- Seals the plastic rear cap of a robot joint against water jets and dust, at 0 to 40 °C.
- The housing is a tube, 96 mm outside and 88 mm inside, cut off at 20° from square. The sealing face is therefore an oval band.
- The cap's edge stops 1.35 mm from that face, on solid metal stops.
- The cap's centring ribs pass inside the housing, within an 87.4 mm circle about the tube's axis.
- All cap screws lie inside the band.
- The cap is plastic and held by only three M3 screws, so the seal must push softly.
- It must stay in place while the cap is fitted, and be easy to renew after service.
- 800 a year.

A soft push rules out solid rubber, so this is closed-cell EPDM foam with an adhesive back, which holds it on the housing while the cap goes on. A steel-rule die cuts it flat from 2 mm sheet.

The stops leave 1.35 mm, so the foam is squeezed by 0.65 mm, about a third. It fills the small unevenness of a painted casting and a moulded edge without bending the cap.

A tube cut at 20° shows an ellipse, longer by 1/cos 20°. The outer edge is 102.2 × 96 mm, flush with the housing. The inner edge is 94.3 × 88.6 mm, 0.3 mm back from the housing's bore at the narrow sides, which keeps the foam clear of the ribs. The band is 3.7 mm wide at its narrowest, and no screw hole breaks it.

The part in build123d (millimetres):

```python
"""Middle gasket."""

import math
from build123d import *

GAP = 0.5  # running gap between a housing and what it turns
SPIGOT_PLAY = 0.03  # H7/g6, which the radial screws close with a small part of their preload
LEAD = 0.5  # lead-in chamfer
SEAM_SLANT = 20  # of the cap's seam
RING_GROOVE = 0.6
SEAL_STEP = 0.5
BEARING_WIDTH = 7
MOTOR_FLOOR = 9
TRACK_RELIEF, KEY_SUNK = 0.05, 0.6  # the front bearing passes over the seal's track; share of the cam's key that lies in the shaft
CLIP_GROOVE = (0.6, 0.35)
WASHER_THICK = 1
CUP_WALL = 2
CUP_FLOOR = 5
CUP_PILOT = 5
THIN_BEARING_FLOAT = 0.5
MOTOR_RING_HUB = 4
TRACK_THICK = 1.8
READ_GAP = 0.6
HUB_CLAMP = 3.5
HUB_LIP = 0.6
SPACER = 5
BOARD = 1.6
TUBE_LEAD_ANGLE = 120
MOTOR_LEAD_ANGLE = 240
ENCODER_LEAD_ANGLE = 30
BRAKE_SOCKET_ANGLE = 330
GASKET = 2
CAP_BOSS_DROP = 12.4
CAP_BOSS_FLOOR = 2.4
LIMITER_SHANK = (4.5, 2.5)
BRACKET_HOLES = (15, 5)
LUG_SCREWS = 6
JOINT_TABLE = dict(
    name=("Large", "Middle", "Small"),
    # outside: z runs from the housing's output face to its cap, x along the branch
    radius=(60, 48, 39), front=(67, 63, 57), rear=(93, 77, 73), branch=(88, 79, 66), blend=(7, 8, 8),
    seam=(41, 33, 27), wall=(4.5, 4, 4), ring_width=(17, 14, 10),
    crown=(6, 5, 4.5), cap_corner=(7, 11, 8),
    cap_top_r=(58, 45.5, 37), cap_wall=(2.5, 2.4, 2.2), disc_r=(44, 32, 26.5), dish_r=(27, 19, 15), cap_screw_r=(51, 41, 32),
    # angle of each cap screw and the length of the pillar under it
    pillars=(((45, 30), (135, 60), (225, 60), (315, 30)), ((60, 30), (180, 50), (300, 30)), ((60, 35), (180, 50), (300, 35))),
    # spigot and socket between modules
    socket_r=(53.5, 42.5, 34), socket_depth=(19.5, 16.5, 13.5), spigot_wall=(14, 12.5, 10), ledge_r=(43, 33.5, 26.5),
    radial_screw=((5, 12), (4, 10), (3, 8)), key_pin=((4, 10), (3, 10), (2.5, 8)), key_r=(48.5, 38, 30.3),
    # hat-type strain wave gear with crossed roller bearing
    gear_size=(25, 20, 14), gear_d=(110, 90, 70), spline_d=(85, 70, 50), flex_d=(62.5, 51, 36.5), race_r=(45, 36.5, 27),
    z_bearing=(10.5, 9.5, 8.5), spline_width=(10, 8, 6.5), bearing_width=(20, 17, 14.5), hat_thick=(3, 3, 2.5),
    gear_cord=(1, 0.8, 0.6), spline_o_ring=(66, 53, 37.5), rim_o_ring=(93, 76, 57),
    gear_screw=((4, 40), (3, 35), (3, 30)), gear_screw_r=(51, 42, 32), gear_count=(12, 12, 8),
    output_screw=((4, 25), (3, 20), (3, 16)), output_screw_r=(38.5, 31, 22), output_count=(12, 12, 8),
    flange_thick=(7, 6, 5), seal_bore=(100, 80, 62), seal_width=(5, 5, 4), shoulder_thick=(11, 9, 8),
    # motor, shaft and tube
    stator_d=(85, 68, 50), stator_bore=(54, 44, 33), rotor_bore=(42, 34, 24), motor_length=(38, 26, 22), end_turns=(6, 5, 4.5),
    carrier_wall=(2.5, 2, 2), carrier_flange=(4, 4, 3.5), ball_bearing=((35, 47), (30, 42), (20, 32)),
    shaft_bore=(26.5, 21.5, 15), cam_bore=(30, 25, 18), hub_bore=(33, 28, 19), ring_bore=(31, 26, 17.5), tube_d=(25, 20, 14), tube_bore=(22, 17, 11),
    preload=(130, 120, 90), cam_key=((3, 8), (3, 8), (2, 6)), grease_seal_d=(42, 37, 28),
    v_ring=((4, 6, 7.5), (4, 6, 7.5), (3, 4.5, 5.5)), washer=((25, 42), (20, 35), (15, 28)),  # section, fitted and free width; bore and outside
    plate_screw=((2.5, 6), (2, 6), (2, 5)),
    # brake, encoder cup, boards and leads
    brake_d=(80, 66, 48), brake_length=(16, 13, 12), brake_screw=(20, 16, 12), brake_disc_r=(26, 24, 17),
    encoder_bearing=((30, 37), (25, 32), (17, 23)), cup_screw=(35, 30, 30),
    spacer_r=(30, 30, 21.5), board_r=(42, 36, 28), board_hole_r=(9, 9, 7), board=("Shoulder", "Arm", "Wrist"), fittings=("Arm", "Arm", "Wrist"),
    pad=((36, 12), (36, 12), (26, 8)), pad_r=(28.5, 23, 19),
    # radii of the board's sockets: power and control at the branch, the same at the tube, motor, and encoder and brake; no pin stands over the encoder hub
    branch_sockets=((20, 30), (14, 24), (11, 16.8)), tube_sockets=((27, 19.5), (22, 15), (22, 15)), motor_socket_r=(19.5, 14, 12), signal_socket_r=(33, 26, 20.5),
    motor_lead_r=(37, 28.5, 21), motor_lead_hole=(7.5, 7.5, 5), riser_r=(50.5, 41, 31.8),
    power_d=(2, 2, 1.6), motor_wire_d=(2, 2, 1.4), signal_d=(2, 2, 1.6), coil_turns=(3, 3, 2.5),
    # ratings: at the joint in N m (the gear's limits for average and for repeated peak torque), peak of the motor and hold of the brake in N m, peak current in A rms
    rated=(140, 64, 14), peak=(204, 107, 36), motor_torque=(2.7, 1.5, 0.5), brake_torque=(2.4, 1.1, 0.3), amps=(21, 12, 6),
)


class Joint:
    """One size of joint module: a column of the table, and the stations along its axis that follow from it."""

    def __init__(j, column):
        for key, row in JOINT_TABLE.items():
            setattr(j, key, row[column])
        j.length = j.front + j.rear
        j.branch_r = j.radius - 1
        j.groove_r = j.branch_r - RING_GROOVE
        j.spigot_r = j.socket_r - SPIGOT_PLAY / 2
        j.seal_r = j.socket_r - SEAL_STEP
        j.gear_r = j.gear_d / 2
        j.hat_r = j.race_r + 1  # bore of the flexspline's rim
        j.carrier_r = j.stator_d / 2 + j.carrier_wall
        j.cup_bore_r = j.carrier_r - CUP_WALL
        j.z_spline = j.z_bearing - j.spline_width
        j.z_flange = j.z_spline - j.flange_thick
        j.z_tip = -GAP - j.socket_depth
        j.z_tube = j.z_tip + LEAD
        j.z_skirt = j.seal_width + 1
        j.z_cam = j.z_spline + 0.5
        j.z_v_ring = j.z_cam - CLIP_GROOVE[0]
        j.z_washer = j.z_v_ring - j.v_ring[1]
        j.z_pocket = j.z_washer - WASHER_THICK
        j.z_nose = j.z_washer + 1
        j.z_key = j.z_bearing + 1 + j.cam_key[1] / 2
        j.track_r = (j.ball_bearing[0] - TRACK_RELIEF) / 2
        j.keyway_r = j.track_r - KEY_SUNK * j.cam_key[0]
        j.clip_r = j.cam_bore / 2 - CLIP_GROOVE[1]
        j.radial_count = j.output_count  # the radial screws stand between the output screws
        j.output_angles, j.output_pin_angle = [k * 360 / j.output_count for k in range(j.output_count)], 180 / j.output_count
        j.z_hat = j.z_bearing + j.bearing_width
        j.z_plate = j.z_hat + j.hat_thick
        j.z_carrier = j.z_plate + j.hat_thick
        j.z_seat = j.z_carrier + j.carrier_flange
        j.z_shoulder = j.z_seat + j.shoulder_thick
        j.z_front_bearing = j.z_plate + 1
        j.z_motor = j.z_front_bearing + BEARING_WIDTH + 1
        j.z_stack = (j.z_motor + j.end_turns, j.z_motor + j.motor_length - j.end_turns)
        j.z_rear_bearing = j.z_motor + j.motor_length + 1.5
        j.z_brake = j.z_rear_bearing + MOTOR_FLOOR
        j.z_brake_top = j.z_brake + j.brake_length
        j.z_motor_ring = j.z_brake_top + 0.4
        j.z_shaft_end = j.z_motor_ring + MOTOR_RING_HUB
        j.z_hub = j.z_shaft_end + 0.6
        j.z_track = j.z_hub + TRACK_THICK
        j.z_reader = j.z_track + READ_GAP
        j.z_cup = j.z_brake - CUP_PILOT
        j.z_cup_pin = j.z_cup + CUP_PILOT / 2
        j.z_cup_floor = j.z_reader + BOARD
        j.z_cup_top = j.z_cup_floor + CUP_FLOOR
        j.z_encoder_bearing = j.z_cup_floor + THIN_BEARING_FLOAT
        j.z_hub_top = j.z_cup_top + HUB_CLAMP
        j.z_tube_end = j.z_hub_top - HUB_LIP
        j.z_board = j.z_cup_top + SPACER
        j.z_board_top = j.z_board + BOARD
        j.z_cap_boss = j.length - CAP_BOSS_DROP
        j.z_pillar = j.z_cap_boss + CAP_BOSS_FLOOR - LIMITER_SHANK[1]
        j.ring_seat_r = j.ring_bore / 2  # of both encoder rings
        j.lug_leads = j.ledge_r - LUG_SCREWS - BRACKET_HOLES[0]  # how far off a link's axis the leads leave it, toward the cap
        j.reader_r = j.ring_seat_r + 9
        j.reader_screw_r = j.cup_bore_r - 3
        j.offset = j.branch + GAP + j.front  # from a branch's housing to the housing whose output it holds
        j.seam_plane = Plane((0, 0, j.front + j.seam), x_dir=way(SEAM_SLANT), z_dir=way(SEAM_SLANT + 90))
        j.socket_plane = Plane((j.branch, 0, j.front), x_dir=(0, 0, 1), z_dir=(1, 0, 0))
        j.motor_rise_r, j.signal_rise_r = j.carrier_r + 2.5, j.carrier_r + 3.5
        j.plugs = dict(branch="Arm bus", tube=f"{j.fittings} bus", motor="Motor", encoder="Signal", brake="Signal", branch_control="Control", tube_control="Control")
        # the board's sockets: radius and angle
        j.sockets = dict(branch=(j.branch_sockets[0], 0), tube=(j.tube_sockets[0], TUBE_LEAD_ANGLE), motor=(j.motor_socket_r, MOTOR_LEAD_ANGLE),
                         encoder=(j.signal_socket_r, ENCODER_LEAD_ANGLE), brake=(j.signal_socket_r, BRAKE_SOCKET_ANGLE),
                         branch_control=(j.branch_sockets[1], 0), tube_control=(j.tube_sockets[1], TUBE_LEAD_ANGLE))


def way(angle):
    """A direction in the xz plane, from +x toward +z."""
    return Vector(math.cos(math.radians(angle)), 0, math.sin(math.radians(angle)))


MIDDLE = Joint(1)


def gasket_ovals(j):
    """Half axes of the cap gasket's outer and inner edge."""
    return [(r / math.cos(math.radians(SEAM_SLANT)), r) for r in (j.radius, j.radius - j.wall + 0.3)]


j = MIDDLE

outer, inner = gasket_ovals(j)
with BuildPart() as part:
    with BuildSketch():
        Ellipse(*outer)
        Ellipse(*inner, mode=Mode.SUBTRACT)
    extrude(amount=GASKET)

result = part.part
```
